At the end of an extractor's suction hose we need a fitting that plugs into tools, and also takes smaller fittings.

Measure from the hose's end face. The hose has a 100 mm bore, smooth for the first 16 mm and ribbed beyond, and covers 35 mm of your part. A wire clip sits on the hose, centred 8 mm from its end. Users drag the machine's hose by the tool, so allow a pull of 50 N; the hose mustn't creep off.

At the other end, the part enters tool outlets of 63 mm bore. The same end also accepts the next fitting's plug, which is 57 mm in diameter at its shoulder, 28 mm long, and tapers by 2 degrees a side. That plug should lock by hand with its shoulder 7 mm clear of your part. Chips must slide through. Dry workshop, 4,000 a year.

Everything here is round and hollow, and chips rub along the inside, so I mould it in polypropylene with a wall of about 3 mm, though it runs from 2.1 at the hose end to 4.4 at the nose's root.

The hose end is a plug of 100 mm with a 0.9 mm bead, 21 mm from the hose's end face. The clip sits between the bead and that face. The plug widens slightly towards the bead, so a pull on the hose draws the clip on to a larger diameter and tightens it.

In front comes a short 92 mm step, then the nose. The nose is 63.4 mm at its root and 62.4 at its tip, over 28 mm, so it starts easily in a 63 mm outlet and wedges about 16.5 mm in. A nose of 63 mm would reach the outlet's size only at its root, where the step stops it, so nothing would grip when users drag the hose by the tool. The nose tapers by 1 degree a side, so at a friction of 0.2 a push of 60 N holds 60 × (0.2 − 0.0175) / (0.2 + 0.0175) = 50 N, the pull to allow for. A harder push holds more.

Its bore tapers by 2 degrees a side, like the next plug. So shallow a taper holds by friction. The mouth is 56.5 mm, which stops the 57 mm plug 7 mm short of its shoulder. If the bore wears, the plug just goes deeper.

The model, in OpenSCAD:

```openscad
// Adapter A.

$fn = 180;

DRAFT = 1;
BEAD_H = 0.9;
BEAD_W = 4.8;
HOSE_BEAD = 21;
INLET_D = 100;
HOSE_ON = 35;
// the adapters nest on locking tapers; each stands proud of the last, so a slack one only goes deeper
TAPER = 2;
PROUD = 7;
PLUG = 92;
PLUG_L = 12;
NOSE = 63;
NOSE_L = 28;
WALL = 3;
GRIP = 0.4;  // the nose's root is this much over the 63 mm outlet, so it wedges before the step stops it

function lean(height, angle = DRAFT) = height * tan(angle);

// The points of a bead at z on a half section of radius r, going up.
function bead(r, z) = [
    [r, z - BEAD_W / 2],
    [r + BEAD_H, z - BEAD_W / 6],
    [r + BEAD_H, z + BEAD_W / 6],
    [r, z + BEAD_W / 2]
];

// Up the nose and down its bore, which takes the next plug.
function nose_line(step) =
    let (nose = (NOSE + GRIP) / 2, mouth = NOSE / 2 - WALL, tip = step + NOSE_L)
    [
        [nose, step],
        [nose - lean(NOSE_L), tip],
        [mouth - lean(PROUD, TAPER), tip],
        [mouth - lean(PROUD + tip, TAPER), 0]
    ];

// The first adapter: behind its 92 mm step, a plug fills the 100 mm hose; it widens toward its bead, so a pull draws the clip tighter.
//
// The nose points up; z = 0 lies 12 mm in front of the hose's end face.
module hose_adapter() {
    r = INLET_D / 2;  // the plug
    z = -PLUG_L;
    step = PLUG / 2;
    end = r - lean(HOSE_ON);

    rotate_extrude()
        polygon([
            [end - 0.7 * WALL, z - HOSE_ON],
            [end, z - HOSE_ON],
            each bead(r, z - HOSE_BEAD),
            [r - lean(HOSE_BEAD + WALL), z + WALL],
            [step, z + WALL],
            [step - lean(PLUG_L), WALL],
            each nose_line(WALL),
            [step - WALL - lean(PLUG_L), 0],
            [step - WALL, z],
            [end - 0.7 * WALL - lean(HOSE_ON), z]
        ]);
}

hose_adapter();
```
